Between a gauge's circuit board and its aluminium sleeve there must be a lasting electrical contact that joins the sleeve to the cable's screen. The same part should press the board down on its guides. It is soldered into a 1.3 mm hole in a board 1.6 mm thick; that hole, at the board's upper face, is the datum. The sleeve's bare crown lies above, sloping sideways: 8.2 mm up at 1.5 mm to the right, 8.9 mm up at 1.5 mm to the left. The board's front edge is 10 mm ahead. During assembly the board slides forward into the sleeve, so the crown's edge meets the part from the front. A force of about 3 N is wanted at up to 60 °C. Production is 20,000 a year.

The contact must give way to a sliding edge and then keep pressing for years. Phosphor bronze springs well, conducts and takes solder when tinned. The part is blanked from 0.4 mm strip, 3 mm wide, and formed.

A short leg lifts it 1.6 mm off the board. A foot runs forward, folds back, and an arm climbs rearward at 30° to a rounded knee under the crown. The sleeve's edge therefore meets a ramp and presses the arm down. The fold puts a long spring into little more than 8 mm ahead of the hole.

The arm is formed 7° higher than it sits, so it is pressed in by about 0.9 mm, for an estimated 3 N. At the fold that gives 3 N x 8.2 mm / 0.08 mm³ = 308 MPa, which spring-hard bronze bears.

The tail is 0.9 mm wide to enter the hole. The full-width shoulders beside it stand on the board, so the solder doesn't carry the force.

CAD program (build123d, mm):

```python
"""Earth spring. Joins the sleeve to the cable's screen, and holds the board down on its guides."""

from math import cos, radians, tan
from build123d import *

WIDTH = 31.5
CROWN = 9.3
LOBE_R, LOBE_Z = 4, 2.5
LOBE = Vector(WIDTH / 2 - LOBE_R, LOBE_Z)
WALL = 1.3
TAIL_W = 0.9
BOARD_Z = -1.3  # its upper face
LEG_L = 3
SPRING_X = 6.5
SPRING_W = 3
SPRING_T = 0.4
SPRING_R = 1
SPRING_LEG = 1.8
SPRING_FOOT = 11
SPRING_TIP = 2
SPRING_RAMP = 30


def arc_of(z):
    """Centre and radius of the arc through the crown or the belly that touches both lobes."""
    rise = abs(z - LOBE_Z)
    radius = (LOBE.X**2 + rise**2 - LOBE_R**2) / (2 * (rise - LOBE_R))
    return Vector(0, z - radius if z > 0 else z + radius), radius


def on_arc(z, inset, x=None):
    """A point of that arc, set in from the skin: at x, or where it meets the right lobe."""
    centre, radius = arc_of(z)
    if x is None:
        return centre + (LOBE - centre).normalized() * (radius - inset)
    return centre + Vector(x, ((radius - inset) ** 2 - x**2) ** 0.5 * z / abs(z))


def spring_line():
    """Corners of the earth spring's middle line, as (y, z) from its hole: tail, leg, nose, knee at the crown, tip."""
    ramp = radians(SPRING_RAMP)
    height = on_arc(CROWN, WALL, SPRING_X + SPRING_W / 2).Y - BOARD_Z - SPRING_T / 2 + SPRING_R * (1 / cos(ramp) - 1)
    knee = Vector((height - SPRING_LEG) / tan(ramp) - SPRING_FOOT, height)
    return [Vector(0, -LEG_L), Vector(0, SPRING_LEG), Vector(-SPRING_FOOT, SPRING_LEG), knee,
            knee + Vector(SPRING_TIP, 0).rotate(Axis.Z, -SPRING_RAMP)]


with BuildPart() as spring:
    with BuildLine():
        FilletPolyline(*[(0, p.X, p.Y) for p in spring_line()], radius=SPRING_R)
    with BuildSketch(Plane.XY.offset(-LEG_L)):
        Rectangle(SPRING_W, SPRING_T)
    sweep()
    with BuildSketch(), GridLocations(TAIL_W + SPRING_W, 0, 2, 1):  # the shoulders beside the tail stand on the board
        Rectangle(SPRING_W, SPRING_W)
    extrude(amount=-LEG_L, mode=Mode.SUBTRACT)

result = spring.part
```
